The horizontal arm of a measuring rig slides through this carriage on two 10 mm rods, 20 mm to either side of a central 6 mm ball screw, with two bushings of 19 × 29 mm to a rod; the end blocks are 156 mm apart and at least 66 mm of working travel must remain, ending 5 mm short of each block. The ball nut has a 12 mm body and a flange 24 × 16 mm and 4 mm thick with two M3 screws 9 mm from the centre, and a steel strip 10 mm wide and 1.5 mm thick, held by two countersunk M2 screws 15 mm to either side of mid-length, must lie on the back without standing proud. That back, 14 mm behind the rods' axes, seats on a second carriage with M5 threads on a 68 mm square and two 4 mm dowels, 5 mm proud, at 34 mm across and 0 mm along, and at −34 and 14 mm; the arm meets up to 230 N, lengthwise or across its tip, up to 151 mm beyond the carriage's end, indoors, and one is made a year.

The two rod bores must be parallel, so both are reamed right through a solid block of 6061-T6 in one setting. The block is then anodised with the reamed holes plugged, as a layer of 10 µm would close them by about 0.01 mm.

**Length.** Two 29 mm bushings with 14 mm between them take 72 mm. Grooves for circlips outside them bring the block to 80 mm, which leaves 76 mm for travel and end stops.

**Depth.** It is 30 mm: 16 mm in front of the rod axes and 14 mm behind. The 19 mm bores keep walls of 6.5 and 4.5 mm.

**Nut.** A pocket 17 mm wide and 7.5 mm deep in one end sinks the flange, so it cannot strike the end block. It is open to the back.

**Back face.** A groove 1.7 mm deep puts the strip 0.2 mm under the surface.

**Bolts.** The M5 holes go through from the front, with 10 mm recesses 7 mm deep. On the 68 mm square these leave only 1 mm to the outer edge, which is acceptable because the heads press on the floor, not on that wall.

The part in FreeCAD (millimetres):

```python
"""X carriage, drawn on end: z runs along the ball screw from mid-length, x across to the rods and y to the back."""

import math
import FreeCAD as App
import Part
from FreeCAD import Vector

PITCH = {2: 0.4, 2.5: 0.45, 3: 0.5, 4: 0.7, 5: 0.8, 6: 1, 8: 1.25}  # ISO 261, coarse
TAP_DRILL = {2: 1.6, 2.5: 2.05, 3: 2.5, 4: 3.3, 5: 4.2, 6: 5, 8: 6.8}
CLEAR = {2: 2.4, 2.5: 2.9, 3: 3.4, 4: 4.5, 5: 5.5, 6: 6.6, 8: 9}  # ISO 273, medium
COUNTERBORE = {3: 6.2, 4: 8, 5: 10, 6: 11}
DRILL_POINT = 118
LEAD_IN = 0.3
SLIDE_W = 80
BOLT_SEAT = 7
ROD_X = 20
ROD_PLAY = 0.02
TARGET_T = 1.5
TARGET_IN = 0.2
TARGET_W = 10
TARGET_PLAY = 0.1
TARGET_SCREW_AT = 15
CARRIAGE_L, CARRIAGE_BOLT, CARRIAGE_R = 80, 34, 2
CARRIAGE_FRONT, CARRIAGE_BACK = 16, 14
CARRIAGE_DOWEL_D, CARRIAGE_DOWEL_L, CARRIAGE_DOWELS = 4, 10, [(0, -34), (14, 34)]
BUSHING_D, BUSHING_L = 19, 29  # LM10UU
BUSHING_SPACER_L = 14
CIRCLIP_GROOVE_D = 20
CIRCLIP_GROOVE_W = 1.1
CIRCLIP_AT = BUSHING_SPACER_L / 2 + BUSHING_L
NUT_SCREW_Y = 9
NUT_BORE, NUT_POCKET_W, NUT_POCKET_L, NUT_POCKET_DEEP, NUT_POCKET_R = 12.1, 17, 25, 7.5, 4.5
WAYS = {"+X": (1, 0, 0), "-X": (-1, 0, 0), "+Y": (0, 1, 0), "-Y": (0, -1, 0), "+Z": (0, 0, 1), "-Z": (0, 0, -1)}


class Holes:
    """Like holes in the face that looks toward "up". kind: drill, flat (flat-bottomed), tap, ream, bore or mouth (the far chamfer of a through hole)."""

    def __init__(self, name, kind, d, depth, up, at, through=False, head=None, sink=0, lead=LEAD_IN, fine=0, flat_floor=False):
        self.name = name
        self.kind = kind
        self.d = d
        self.depth = depth
        self.up = up
        self.at = at
        self.through = through
        self.head = head  # counterbore: diameter, depth
        self.sink = sink  # 90 degree countersink: diameter
        self.lead = lead
        self.fine = fine  # pitch of a fine thread
        self.flat_floor = flat_floor  # under a blind thread, where a drill's point has no room

    @property
    def pitch(self):
        return self.fine or PITCH[self.d]

    @property
    def core(self):
        """The tapping drill."""
        return self.d - self.fine if self.fine else TAP_DRILL[self.d]

    @property
    def drilled(self):
        """The depth of the full drill diameter."""
        return self.depth + 2 * self.pitch if self.kind == "tap" and not self.through else self.depth

    @property
    def mouth(self):
        return self.sink or (self.head[0] if self.head else self.d) + 2 * self.lead


def point_length(d):
    return d / 2 / math.tan(math.radians(DRILL_POINT / 2))


def section(points):
    """A half section (r, z) to revolve about Z."""
    points = [p for k, p in enumerate(points) if math.dist(p, points[k - 1]) > 1e-6]
    return Part.Face(Part.makePolygon([Vector(r, 0, z) for r, z in points + points[:1]]))


def facing(point, way):
    """At a point, with z toward a named way."""
    return App.Placement(Vector(*point), App.Rotation(Vector(0, 0, 1), Vector(*WAYS[way])))


def drill(shape, *groups):
    """Cuts groups of holes in a shape."""
    for h in groups:
        r = h.d / 2
        wide = h.head[0] / 2 if h.head else r
        side = [(0, 0), (h.mouth / 2, 0), (wide, wide - h.mouth / 2)]
        if h.head:
            side += [(wide, -h.head[1]), (r, -h.head[1])]
        side.append((r, -h.depth))
        if h.through or h.kind not in ("tap", "drill"):
            side.append((0, -h.depth))
        else:
            core = h.core if h.kind == "tap" else h.d
            side += [(core / 2, -h.depth), (core / 2, -h.drilled), (0, -h.drilled - (0 if h.flat_floor else point_length(core)))]
        cutter = section(side).revolve(Vector(0, 0, 0), Vector(0, 0, 1), 360)
        shape = shape.cut([cutter.transformed(facing(p, h.up).toMatrix()) for p in h.at]).removeSplitter()
    return shape


def rounded(box, length, r):
    """A box with its edges of one length rounded."""
    return box.makeFillet(r, [e for e in box.Edges if abs(e.Length - length) < 1e-6])


def pair(x, y, z):
    return [(-x, y, z), (x, y, z)]


CARRIAGE_END = CARRIAGE_L / 2
TARGET_FLOOR = CARRIAGE_BACK - TARGET_IN - TARGET_T
TARGET_SCREWS = [(0, j * TARGET_SCREW_AT) for j in (-1, 1)]
NUT_AT = CARRIAGE_END - NUT_POCKET_DEEP
CARRIAGE_BOLTS = [p for z in (-CARRIAGE_BOLT, CARRIAGE_BOLT) for p in pair(CARRIAGE_BOLT, -CARRIAGE_FRONT, z)]
CARRIAGE_HOLES = [
    Holes("Bushing bores", "ream", BUSHING_D, CARRIAGE_L, "+Z", pair(ROD_X, 0, CARRIAGE_END), True, lead=0.5),
    Holes("Ball nut bore", "drill", NUT_BORE, CARRIAGE_END + NUT_AT, "+Z", [(0, 0, NUT_AT)], True),
    Holes("Ball nut threads", "tap", 3, 7, "+Z", [(0, j * NUT_SCREW_Y, NUT_AT) for j in (-1, 1)], lead=0.2),
    Holes("Target threads", "tap", 2, 7, "+Y", [(x, TARGET_FLOOR, z) for x, z in TARGET_SCREWS], True, lead=0.2),
    Holes("Far mouths of the bushing bores", "mouth", BUSHING_D, 1, "-Z", pair(ROD_X, 0, -CARRIAGE_END), lead=0.5)]
X_CARRIAGE_HOLES = CARRIAGE_HOLES + [
    Holes("Cross bolt holes", "drill", CLEAR[5], CARRIAGE_FRONT + CARRIAGE_BACK, "-Y", CARRIAGE_BOLTS, True, (COUNTERBORE[5], BOLT_SEAT), lead=0.1),
    Holes("Dowel holes", "ream", CARRIAGE_DOWEL_D + ROD_PLAY, CARRIAGE_DOWEL_L / 2 + 1, "+Y", [(-z, CARRIAGE_BACK, x) for x, z in CARRIAGE_DOWELS])]

thick = CARRIAGE_FRONT + CARRIAGE_BACK
part = rounded(Part.makeBox(SLIDE_W, thick, CARRIAGE_L, Vector(-SLIDE_W / 2, -CARRIAGE_FRONT, -CARRIAGE_END)), thick, CARRIAGE_R)

groove_w = TARGET_W + 2 * TARGET_PLAY
target_groove = Part.makeBox(groove_w, CARRIAGE_BACK - TARGET_FLOOR, CARRIAGE_L, Vector(-groove_w / 2, TARGET_FLOOR, -CARRIAGE_END))
part = part.cut(target_groove)

nut_pocket = Part.makeBox(NUT_POCKET_W, 1.5 * NUT_POCKET_L, NUT_POCKET_DEEP, Vector(-NUT_POCKET_W / 2, -NUT_POCKET_L / 2, NUT_AT))  # open to the back
part = part.cut(rounded(nut_pocket, NUT_POCKET_DEEP, NUT_POCKET_R))

part = drill(part, *X_CARRIAGE_HOLES)

for z in (-CIRCLIP_AT - CIRCLIP_GROOVE_W, CIRCLIP_AT):
    for p in pair(ROD_X, 0, z):
        part = part.cut(Part.makeCylinder(CIRCLIP_GROOVE_D / 2, CIRCLIP_GROOVE_W, Vector(*p)))

result = part.removeSplitter()
Part.show(result)
```
